- One of two identical rails on which an 8 kg bench vacuum pump stands; 2,000 a year.
- Datums: the flat seat under the pump's case, the pump's centre line, and the front face of its cover lugs.
- The seat spans 32.5 to about 51 mm from the centre line and ends 63 mm behind the front. Its two M5 threads lie 44.5 mm from the centre line, 31 and 55 mm behind the front.
- The case's round belly hangs 7 mm below the seat and must clear the bench.
- The pump's mass centre is an estimated 120 mm behind the front, as a heavy motor overhangs the case.
- A flat bar, 15 × 5 mm, lies along the rail under the seat and carries the screw heads. These must not touch the bench.
- Worst load: the whole weight, 78 N, on one rail's rear tip if the pump is set down askew.
- Oil drips and damp; 10 to 40 °C.

The seat ends 63 mm behind the front but the mass centre lies at about 120 mm, so feet under the case alone would let the pump tip back. Each rail is 200 mm long and reaches 80 mm past that centre.

It is a channel of 1.5 mm S355, open downward, laser cut, folded and painted. At 2,000 a year this needs no press tool. The 9 mm height holds the belly 2 mm off the bench and leaves 7.5 mm inside for the bar and screw heads.

The width is 22 mm outside. Between the 1.5 mm inside bend radii that leaves 16 mm of flat, so the 15 mm bar lies against the web without riding on the bends.

Set down on its tip, the rail bends at the seat's rear edge: 78 N × 137 mm / 59 mm³ = 181 MPa, about half the yield strength of S355.

Both 5.5 mm holes are on the rail's middle line, so one piece fits either side.

The model, in CadQuery:

```python
"""Foot rail, open side down.

The origin is at bench level, in the middle of the rail's length and width. The pump's seat is at z = RAIL_H,
and the front face of the cover lugs at y = -RAIL_L / 2."""

import cadquery as cq

AXIS_Z = 61
SQUARE = 104
CLEAR = {3: 3.4, 4: 4.5, 5: 5.5, 8: 9}
RAIL_W = 22
RAIL_T = 1.5
RAIL_L = 200
RAIL_H = AXIS_Z - SQUARE / 2
FOOT_SCREW_Y = (31, 55)

RAIL_HOLES = [(0, y - RAIL_L / 2) for y in FOOT_SCREW_Y]

inside = (
    cq.Workplane("XY")
    .box(RAIL_W - 2 * RAIL_T, RAIL_L, RAIL_H - RAIL_T, centered=(True, True, False))
    .edges("|Y and >Z")
    .fillet(RAIL_T)
)

rail = (
    cq.Workplane("XY")
    .box(RAIL_W, RAIL_L, RAIL_H, centered=(True, True, False))
    .edges("|Y and >Z")
    .fillet(2 * RAIL_T)
    .cut(inside)
    .faces(">Z")
    .workplane(origin=(0, 0, RAIL_H))
    .pushPoints(RAIL_HOLES)
    .hole(CLEAR[5])
)

result = rail
```
